The fixed half of a drone's outrunner motor holds the stator and both bearings, and bolts to the arm. Taking the arm's seat as z = 0, the arm offers a recess 35.5 mm across and 0.5 mm deep, two air holes 13.2 mm off the axis at 90° and 270°, and M3 screws that rise 4.5 mm, at radius 8 mm (45° and 225°) and 9.5 mm (135° and 315°); the stator has an 11 mm bore, 32 mm outside diameter and spans z = 9.5 to 16.5, with windings 3 mm beyond each face and leads leaving towards 180°, while a 39 mm rotor turns above z = 8.5. Two 4 x 9 x 4 mm bearings sit with their outer faces at z = 0 and 23.2 and take 8 N of upward thrust, the stator reacts 0.2 N m, the motor is cooled by open air, and 40 bases are made a year.

Both bearing seats and the stator's seat must share one axis, so the base is turned from 6061-T6 bar, then milled.

A 10.95 mm tube carries the stator, bonded against a 12.4 mm collar. The bond sees 0.2 N m / 5.5 mm = 36 N over 241 mm², only 0.15 N/mm². Inside, 8.99 mm seats end at a 7.8 mm bore. Its lower shoulder takes the upward thrust from the lower bearing, and its upper one backs the preload. The tube wall round the upper bearing is 1 mm.

The floor is 4.5 mm thick, the full reach of the M3 screws, so their tips end flush below the windings. Above it a 35.6 mm well clears the coils, inside a rim that stops at 8 mm, half a millimetre under the rotor. Four curved vents pierce the floor, two of them over the arm's air holes, and an 8 mm notch lets out the leads. A 35 mm pilot drops into the arm's recess with 0.25 mm of play all round. It is the screws that set the base's place, to within the 0.2 mm round them in the arm's 3.4 mm holes.

The part in build123d (millimetres):

```python
"""Motor base."""

from math import cos, radians, sin
from build123d import *

MOTOR_SCREWS = [(8, 45), (9.5, 135), (8, 225), (9.5, 315)]      # radius, angle: the 16 x 19 mm M3 motor mount
BASE_D, BASE_H, PILOT_D, PILOT_H, BASE_FLOOR, BASE_BORE = 38, 8, 35, 0.8, 4.5, 35.6
TUBE_D, TUBE_BORE, COLLAR_D = 10.95, 7.8, 12.4
VENT_R, VENT_W, VENT_ANGLE, LEAD_NOTCH = 13.2, 6, 44, 8
BEARING_W = 4
SEAT_D = 8.99
STATOR_Z = 9.5
BELL_FLOOR = 25
SHOULDER_H = 1
WAVE_H = 0.8
SHOULDER_Z = BELL_FLOOR - SHOULDER_H
TUBE_H = SHOULDER_Z - WAVE_H
LEAD_IN = 0.3
UP = (Align.CENTER, Align.CENTER, Align.MIN)


def turned(x, y, angle):
    a = radians(angle)
    return x * cos(a) - y * sin(a), x * sin(a) + y * cos(a)


MOTOR_HOLES = [turned(r, 0, a) for r, a in MOTOR_SCREWS]

r, seat, bore, tube, c = BASE_D / 2, SEAT_D / 2, TUBE_BORE / 2, TUBE_D / 2, LEAD_IN
with BuildPart() as base:
    with BuildSketch(Plane.XZ):
        Polygon((seat + c, 0), (PILOT_D / 2, 0), (PILOT_D / 2, PILOT_H), (r, PILOT_H + r - PILOT_D / 2), (r, BASE_H),
                (COLLAR_D / 2, BASE_H), (COLLAR_D / 2, STATOR_Z), (tube, STATOR_Z), (tube, TUBE_H - c), (tube - c, TUBE_H),
                (seat + c, TUBE_H), (seat, TUBE_H - c), (seat, TUBE_H - BEARING_W), (bore, TUBE_H - BEARING_W),
                (bore, BEARING_W), (seat, BEARING_W), (seat, c), align=None)
    revolve(axis=Axis.Z)
    # Well for the coil ends, and the notch for the leads
    with BuildSketch(Plane.XY.offset(BASE_FLOOR)):
        Circle(BASE_BORE / 2)
        with Locations((-r, 0)):
            Rectangle(LEAD_NOTCH, LEAD_NOTCH)
        Circle(COLLAR_D / 2, mode=Mode.SUBTRACT)
    extrude(amount=BASE_H, mode=Mode.SUBTRACT)
    with BuildSketch(), PolarLocations(0, 4):
        with BuildLine(mode=Mode.PRIVATE) as middle:
            CenterArc((0, 0), VENT_R, -VENT_ANGLE / 2, VENT_ANGLE)
        SlotArc(middle.edge(), VENT_W)
    extrude(amount=BASE_FLOOR, mode=Mode.SUBTRACT)
    with Locations(*MOTOR_HOLES):
        Cylinder(1.5, BASE_FLOOR, align=UP, mode=Mode.SUBTRACT)

result = base.part
```
